Each axle of our toy car needs a stop at both ends to keep it from wandering sideways: four per car, 80,000 a year.

The axle is a plain 2.0 mm steel rod, chamfered 0.3 mm at its ends, with no groove or knurl. Take the inner face of the plywood axle support as datum. The stop's working face runs 0.3 mm from it and rubs on it lightly; the support's hole is 2.2 mm. Inboard there are at least 20 mm of free rod, and the deck is 16.5 mm above the axle's centre. The stop turns with the axle at up to 875 rpm, dry. It should hold a sideways push of about 25 N, yet a child must push it on by thumb, without tools or glue.

A set screw would need a tool, and a plain tight bore would depend on a few hundredths of a millimetre in moulding. I use a moulded PA6 ring whose bore only guides the rod, at 2.05 mm. Three narrow ribs on a 1.92 mm circle do the gripping. They are 0.08 mm tight and deform, which evens out the fit. I expect 25 to 30 N to push it on; the holding force needs a test.

The ring is 6.5 mm across and 4 mm long, enough to cover the support's 2.2 mm hole and to pinch between fingers. The ribs fill the last 2.5 mm. The first part of the bore, with its 0.3 mm lead-in, aligns the ring before the ribs bite.

One degree of draft lets it leave the mould. The narrow end is rounded by 0.5 mm and faces the support, so no sharp edge scrapes the wood. Nylon runs on it without grease. At 80,000 a year the mould costs little per piece.

The part in CadQuery (millimetres):

```python
"""Collar. It goes on wide end first, and its rounded end bears on the support.

The origin is the middle of the wide end, and z points along the axle to the support, whose inner face is at z = 4.3.
"""

from math import radians, tan
import cadquery as cq

BORE_D, LEAD_IN = 2.05, 0.3  # the bore only guides the 2 mm axle
CREST_D, CRUSH_RIBS, CRUSH_ARC, CRUSH_RAMP = 1.92, 3, 18, 10  # narrow ribs in the bore grip the axle 0.08 tight, and go on with a thumb's 25 to 30 N; arc and ramp in degrees
COLLAR_GRIP = 2.5
COLLAR_D, COLLAR_L = 6.5, 4
DRAFT = 1


def shaft_bore(length, grip):
    """The room for a 2 mm shaft, up from its mouth: a lead-in, a guide, and ramped ribs over the last of its length."""
    guide, crest, ribs_from = BORE_D / 2, CREST_D / 2, length - grip
    root = crest + LEAD_IN
    rib = (
        cq.Workplane("XZ")
        .polyline([(root, ribs_from - LEAD_IN / tan(radians(CRUSH_RAMP))), (root, length), (crest, length), (crest, ribs_from)])
        .close()
        .revolve(CRUSH_ARC, (0, 0, 0), (0, 1, 0))
    )
    bore = cq.Workplane("XY").circle(guide).extrude(length)
    for i in range(CRUSH_RIBS):
        bore = bore.cut(rib.rotate((0, 0, 0), (0, 0, 1), i * 360 / CRUSH_RIBS - CRUSH_ARC / 2))
    return bore.union(cq.Workplane(obj=cq.Solid.makeCone(guide + LEAD_IN, 0, guide + LEAD_IN)))


collar = (
    cq.Workplane("XY")
    .circle(COLLAR_D / 2)
    .extrude(COLLAR_L, taper=DRAFT)
    .faces(">Z")
    .edges()
    .fillet(0.5)
    .cut(shaft_bore(COLLAR_L, COLLAR_GRIP))
)

result = collar
```
